- Connects a gear pump to a valve block on a log splitter. Each machine has two, one on the suction side and one on the pressure side, and they should be the same part.
- Datum: the centre of the pump's banjo eye. Its bolt runs fore and aft, so the eye can turn to any angle in the crosswise plane.
- The valve block's eye is 34.5 mm outboard and 111.8 mm higher, in the same plane. Its bolt points outboard, so its socket faces straight down.
- Both eyes take 10 mm pipe, which seats 14 mm from the bolt's centre.
- 20 MPa at a stall; 62 cm³/s of oil.
- Benders need a radius of at least two diameters.
- Outdoors, with motor vibration. 60,000 a year.

The upper eye only lets the pipe leave straight down, while the lower one turns to suit. One bend is therefore enough: down from the valve block, then 45° inward to the pump.

I use steel tube, S235, 10 mm outside with a 1.5 mm wall. At 20 MPa the wall sees 20 × 7 / 3 = 47 MPa. Through the 7 mm bore the oil moves at 1.6 m/s, slow enough for the suction side too, so one part serves both places.

The bend radius is 25 mm, above the 20 mm limit. It leaves straight lengths of about 53 and 24 mm, enough for the bender to grip and for both ends to enter their sockets squarely.

The eyes are brazed on, and the pipe is zinc-plated afterwards, because brazing heat would burn the plating off.

The part in CadQuery (millimetres):

```python
"""Oil pipe. The origin is the corner where its two centre lines meet, 34.5 mm outboard of the pump eye's centre and 34.5 mm above it. x points inboard, z up."""

from math import cos, radians, sin, tan
import cadquery as cq


def slope(angle):
    return tan(radians(angle))


AXIS_Z = 322
BEAM_W = 80
SIDE = BEAM_W / 2
PORT_Z = -61
COPPER_T = 1.5
MOTOR_Z = 138
MODULE = 1.25
TEETH = 18
MESH = MODULE * TEETH / 2
PUMP_PORT_Y = 14
PUMP_Z = MOTOR_Z + MESH
EYE_W, EYE_SEAT, PIPE_D, PIPE_T, PIPE_R, PIPE_BEND = 14, 14, 10, 1.5, 25, 45  # DIN 7642 eyes, M14 x 1.5
EYE_OFF = COPPER_T + EYE_W / 2
PIPE_REACH = SIDE + EYE_OFF - PUMP_PORT_Y
PIPE_DROP = AXIS_Z + PORT_Z - PUMP_Z - PIPE_REACH / slope(PIPE_BEND)
PIPE_WAY = cq.Vector(sin(radians(PIPE_BEND)), -cos(radians(PIPE_BEND)))  # (x, z)

top = PIPE_DROP - EYE_SEAT
end = PIPE_WAY * (PIPE_REACH / PIPE_WAY.x - EYE_SEAT)
tangent = PIPE_R * slope(PIPE_BEND / 2)  # from the corner to each end of the bend
bend_end = PIPE_WAY * tangent

centre = (
    cq.Workplane("XZ")
    .moveTo(0, top)
    .lineTo(0, tangent)
    .tangentArcPoint((bend_end.x, bend_end.y), relative=False)
    .lineTo(end.x, end.y)
)

result = (
    cq.Workplane("XY", origin=(0, 0, top))
    .circle(PIPE_D / 2)
    .circle(PIPE_D / 2 - PIPE_T)
    .sweep(centre)
)
```
